The floor of a flux recovery cabinet, 60 a year, closes a frame of 44.5 mm square tube, 835 × 431 mm outside, with posts at the corners and two 12.7 mm hangers standing just inside the rear face. With x and y from the cabinet's centre, it carries a 35 kg pressure chamber fixed at (212 ± 102, ±102), a 19 kg blower at (−212 ± 95, ±70) and a small air set at (30 ± 45, 130), all with M6 screws from above. The blower blows out downwards through a 47 mm port at (−164, −55), a 50.8 mm dust drain passes at (−72, 0), and the blower's motor, which overhangs to y = −140, needs cooling air but no openings that admit a finger.

The equipment can only be reached from above, so the floor itself must hold the threads. Plate of 6.35 mm gives M6 a full diameter of engagement, and over the 342 mm between the long tubes it carries the 54 kg of chamber and blower without ribs. It is S235, cut to outline with holes finished in a jig, and welded to the lower tubes.

The outline is 815 × 402 mm. It stops 10 mm inside the frame's ends, which leaves a ledge for the weld, and 2 mm short of the hangers. The corners are notched round the posts with 1 mm to spare.

The exhaust hole is 46.8 mm, the bore of the port, and the drain hole has 0.4 mm of clearance on its pipe. Nine slots of 60 × 8 mm lie under the motor at y = −125. At 8 mm they are too narrow for a finger, and they clear the blower's foot.

CAD program (CadQuery, mm):

```python
"""Cabinet floor."""

import cadquery as cq

SIDES = (-1, 1)


def corners(x, y):
    return [(i * x, j * y) for i in SIDES for j in SIDES]


CAB_X = -1374
CAB_Y = -586
CAB_L = 838
CAB_W = 434
PANEL_T = 1.52
FLOOR_T = 6.35
TUBE = 44.45
FRAME_L = CAB_L - 2 * PANEL_T
FRAME_W = CAB_W - 2 * PANEL_T
POST_X = (FRAME_L - TUBE) / 2
POST_Y = (FRAME_W - TUBE) / 2
HANGER_T = 12.7
TANK_OFFSET = 212
SPOUT_D = 50.8
SPOUT_WALL = 2
DRAIN_R = 140
POT_BOLTS = corners(102, 102)
BLOWER_FEET, AIR_SET_AT, AIR_SET_SCREWS = corners(95, 70), (CAB_X + 30, CAB_Y + 130), [(-45, 0), (45, 0)]
EXHAUST_AT = (48, -55)
VENT_L = 60
VENT_W = 8


def mirrored(half):
    """An outline from its +x half."""
    return [*half, *[(-x, y) for x, y in reversed(half)]]


def vents(body, count, x, y):
    """Slots for the blower motor's cooling air, too narrow for a finger."""
    return (
        body.faces(">Z")
        .workplane(origin=(x, y, 0))
        .rarray(2 * VENT_W, 1, count, 1)
        .slot2D(VENT_L, VENT_W, 90)
        .cutThruAll()
    )


x, y, notch = FRAME_L / 2 - 10, FRAME_W / 2 - HANGER_T - 2, TUBE / 2 + 1
outline = mirrored([
    (POST_X - notch, -y),
    (POST_X - notch, notch - POST_Y),
    (x, notch - POST_Y),
    (x, POST_Y - notch),
    (POST_X - notch, POST_Y - notch),
    (POST_X - notch, y),
])
screws = [
    *[(TANK_OFFSET + u, v) for u, v in POT_BOLTS],
    *[(u - TANK_OFFSET, v) for u, v in BLOWER_FEET],
    *[(AIR_SET_AT[0] - CAB_X + u, AIR_SET_AT[1] - CAB_Y + v) for u, v in AIR_SET_SCREWS],
]

floor = (
    cq.Workplane("XY")
    .polyline(outline)
    .close()
    .extrude(FLOOR_T)
    .faces(">Z")
    .workplane(origin=(0, 0, 0))
    .pushPoints(screws)
    .hole(6)
    .pushPoints([(EXHAUST_AT[0] - TANK_OFFSET, EXHAUST_AT[1])])
    .hole(SPOUT_D - 2 * SPOUT_WALL)
    .pushPoints([(DRAIN_R - TANK_OFFSET, 0)])
    .hole(SPOUT_D + 0.4)
)

result = vents(floor, 9, -TANK_OFFSET, -125)
```
